- One of two pivots on which a tilting head hangs. It joins a ball bearing in the head to a fixed cheek.
- Datum: the bearing's outer face; distances run inward along the axis.
- Bearing 688, shielded: bore 8, from 0 to 5 mm. Its outer ring's shoulder begins at 13.4 mm diameter and must not be touched.
- Cheek: glass-filled nylon, 6 mm bore, from 7 to 14 mm. Behind it 5 mm are free, reached only from the back.
- The pin is pressed into the bearing on the bench, then both go in from outside. For service it must come out the same way, with no grip from behind.
- Load: 36 N across the pin, if it alone carries the robot hanging freely by its head; several times that if the head is gripped hard and levers at the end of its travel.
- 6,000 a year.

Two bores of different size, entered from one side, ask for a stepped pin. It is turned from 303 stainless bar, which cuts freely and needs no plating on its fits.

The 8 mm seat is 8.008, a light press in the bearing. It runs on to the cheek at 7 mm, where its shoulder stops. A 5.96 mm shank passes through the cheek, and a groove right behind it takes a 5 mm E-clip, which can be slid in from the back. The pin ends 2.4 mm past the cheek, within the free 5.

The head is 10.6 mm across and 2 mm thick, so it bears on the inner ring alone. An M3 thread in it lets a screw draw the pin out. Strength is ample: 36 N x 4.5 mm from mid-bearing to the shoulder, over 20.8 mm³, is 8 MPa, so several times that load is safe too.

CAD program (build123d, mm):

```python
"""Pivot pin. The bearing's outer face is z = 0 and inward is -z; CHEEK_X and PIVOT_SEAT, the bearing's inner face, are measured from the middle of the tilting head."""

from build123d import *

Z = Vector(0, 0, 1)
CHEEK_X = (40, 47)
PIVOT_SEAT = 49
PIVOT_D = 6
PIVOT_CLIP = 5
PIVOT_HEAD = 2
PULLER_THREAD, PULLER_DRILL = 5.5, 8  # depths of the M3 hole by which a pivot pin is drawn out


def figure(steps):
    """A flat face through points; a pair of points is an arc through the first to the second."""
    here, edges = Vector(steps[0]), []
    for step in [*steps[1:], steps[0]]:
        arc = isinstance(step[0], tuple)
        there = Vector(step[1] if arc else step)
        if (there - here).length > 1e-6:
            edges.append(Edge.make_three_point_arc(here, Vector(step[0]), there) if arc else Edge.make_line(here, there))
        here = there
    face = Face(Wire(edges))
    return face if face.normal_at().Z > 0 else -face


def turned(profile, plane=Plane.XY):
    """A profile of radius and height, revolved about the plane's normal."""
    return plane.location * Solid.revolve(Plane.XZ * figure(profile), 360, Axis.Z)


def rod(at, way, d, length):
    return Solid.make_cylinder(d / 2, length, Plane(at, z_dir=way))


def pivot_pin_profile():
    """The head bears on the 688 bearing at z = 0, the shoulder on the cheek; the groove takes a DIN 6799 clip."""
    shoulder, grip = (x - PIVOT_SEAT - 5 for x in CHEEK_X[::-1])
    seat, shank, groove = 4.004, PIVOT_D / 2 - 0.02, PIVOT_CLIP / 2
    return [(0, PIVOT_HEAD), (4.9, PIVOT_HEAD), (5.3, PIVOT_HEAD - 0.4), (5.3, 0), (seat, 0), (seat, shoulder + 0.4), (seat - 0.4, shoulder), (shank, shoulder), (shank, grip),
            (groove, grip), (groove, grip - 0.9), (shank, grip - 0.9), (shank, grip - 2), (shank - 0.4, grip - 2.4), (0, grip - 2.4)]


with BuildPart() as part:
    add(turned(pivot_pin_profile()))
    add([rod((0, 0, PIVOT_HEAD), -Z, d, deep) for d, deep in ((3, PULLER_THREAD), (2.5, PULLER_DRILL))], mode=Mode.SUBTRACT)

result = part.part
```
